A removable cover, 1,000 a year, has to keep sun, rain and drifting spray off the electronics on top of a drone's body. Heights are from the plane of the arm axes: the electronics fill 84 × 156 mm about the centre and reach 56 mm, the octagonal body is 274 × 358 mm at the datum and slightly smaller at its flat deck at 26 mm, and four 40 mm arm tubes leave it at 45°. It fastens with M3 screws, each on a nylon sealing washer 7 mm across and 1 mm thick, to posts at (±110, ±45) whose tops are at 36 mm, and presses on a 3 mm foam seal that lies on the deck along an octagon 250 mm wide and 320 mm long and should be squeezed to 2 mm.

ASA is chosen because it keeps its colour and toughness in sunlight without paint, and one injection moulding gives the whole shell.

The wall is 2 mm. Flat facets rise to 76 mm and meet in 5 mm blends, which clears the 56 mm electronics. Two hollows shape the rear shoulders.

The seal gets its own lip inside the shell, 1.2 mm wide at its edge and ending at 28 mm, which is 2 mm above the deck. The screw seats stop on the posts at 36 mm, so tightening the screws can't crush the foam further. Each screw sits at the bottom of a tapered well, on a 2 mm floor. The wells catch rain and their holes open inside the seal, so the sealing washers must be fitted; the 8 mm floor has room for them.

The skirt hangs outside the body and sheds water past the seal. Its edge is at 22 mm along the sides, 2 mm above the arm tubes, and drops to 8.5 mm at nose and tail, where no arm is in the way.

The part in CadQuery (millimetres):

```python
"""Canopy."""

from math import radians, sqrt, tan
import cadquery as cq

CLEAR = {3: 3.4, 4: 4.5, 5: 5.5, 6: 6.2}  # clearance holes by screw size


def four(x, y):
    return [(x, y), (-x, y), (-x, -y), (x, -y)]


UPPER_H = 26
CANOPY_ROWS = [(8, (141, 183, 167)), (42, (135, 172, 160)), (62, (88, 128, 118)), (76, (48, 66, 66))]
CANOPY_WALL, CANOPY_BLEND, SKIRT_Z, SKIRT_DIP = 2, 5, 22, (140, 176)
SCOOP_PLAN, SCOOP_Z, SCOOP_LEAN = [(76, 40), (130, 20), (130, 110), (70, 88)], 55, 45  # the floor of the hollow in each rear shoulder
CANOPY_SCREWS = four(110, 45)
CANOPY_POST_H = 10
SEAL_LINE = (125, 160, 137)
GASKET_SQUEEZED = 2


def octagon_points(size, inset=0):
    w, l, d = (v - inset for v in size)
    s = d * sqrt(2)
    return [(w, s - w), (s - l, l), (l - s, l), (-w, s - w), (-w, w - s), (l - s, -l), (s - l, -l), (w, w - s)]


def turned(points):
    """A half section of (radius, height) points, turned about Z."""
    return cq.Workplane("XZ").polyline(points).close().revolve(360, (0, 0), (0, 1))


def at_screws(body):
    return cq.Workplane("XY").pushPoints(CANOPY_SCREWS).eachpoint(lambda loc: body.val().moved(loc))


def widened(points, by):
    """The corners of a counterclockwise polygon, its sides moved out by the given distance."""
    sides = [(cq.Vector(*b) - cq.Vector(*a)).normalized() for a, b in zip(points, points[1:] + points[:1])]
    outward = [cq.Vector(side.y, -side.x) for side in sides]
    corners = []
    for k, point in enumerate(points):
        before, after = outward[k - 1], outward[k]
        corner = cq.Vector(*point) + (before + after) * (by / (1 + before.dot(after)))
        corners.append((corner.x, corner.y))
    return corners


def rounded_form(creases, radius):
    """The faceted solid through rings of corners, grown by radius all round."""
    facets = [(low[k - 1], low[k], high[k], high[k - 1]) for low, high in zip(creases, creases[1:]) for k in range(len(low))]
    faces = [
        cq.Face.makeFromWires(cq.Wire.makePolygon(corners, close=True))
        for corners in (creases[0][::-1], *facets, creases[-1])
    ]
    core = cq.Solid.makeSolid(cq.Shell.makeShell(faces))
    skin = max(core.shell([], radius).Shells(), key=lambda shell: shell.Area())
    return cq.Workplane(obj=cq.Solid.makeSolid(skin))


def canopy_form(inset):
    """The faceted dome, its faces set in by inset."""
    moves = [(1, 0), (0.9, 0.75), (0.3, 0.95), (0.2, 1)]  # how far in and down each blend's centre lies
    creases = [
        [cq.Vector(x, y, z - CANOPY_BLEND * down) for x, y in octagon_points(size, CANOPY_BLEND * inward)]
        for (z, size), (inward, down) in zip(CANOPY_ROWS, moves)
    ]
    floor, height = SCOOP_Z + CANOPY_BLEND, 22
    rim = widened(SCOOP_PLAN, height * tan(radians(SCOOP_LEAN)))
    scoop = rounded_form(
        [[cq.Vector(x, y, floor) for x, y in SCOOP_PLAN], [cq.Vector(x, y, floor + height) for x, y in rim]],
        CANOPY_BLEND + inset,
    )
    return rounded_form(creases, CANOPY_BLEND - inset).cut(scoop).cut(scoop.mirror("YZ"))


def skirt():
    """What lies under the skirt's edge, seen from the side: it clears the arms and dips at nose and tail."""
    low, (near, far) = CANOPY_ROWS[0][0] + 0.5, SKIRT_DIP
    return (
        cq.Workplane("YZ")
        .polyline([(-250, -50), (250, -50), (250, low), (far, low), (near, SKIRT_Z), (-near, SKIRT_Z), (-far, low), (-250, low)])
        .close()
        .extrude(200, both=True)
    )


def seal_loft(inset, top_inset):
    return (
        cq.Workplane("XY", origin=(0, 0, lip))
        .polyline(octagon_points(SEAL_LINE, inset))
        .close()
        .workplane(offset=30)
        .polyline(octagon_points(SEAL_LINE, top_inset))
        .close()
        .loft()
    )


seat, lip = UPPER_H + CANOPY_POST_H, UPPER_H + GASKET_SQUEEZED
cup = turned([(0, seat), (5.8, seat), (7, seat + 30), (0, seat + 30)])
well = turned([(0, seat), (CLEAR[3] / 2, seat), (CLEAR[3] / 2, seat + CANOPY_WALL), (4, seat + CANOPY_WALL), (5.2, seat + 30), (0, seat + 30)])

seal = seal_loft(-0.6, -1).cut(seal_loft(0.6, 1))
hollow = canopy_form(CANOPY_WALL).cut(seal).cut(at_screws(cup))

result = canopy_form(0).cut(hollow).cut(at_screws(well)).cut(skirt())
```
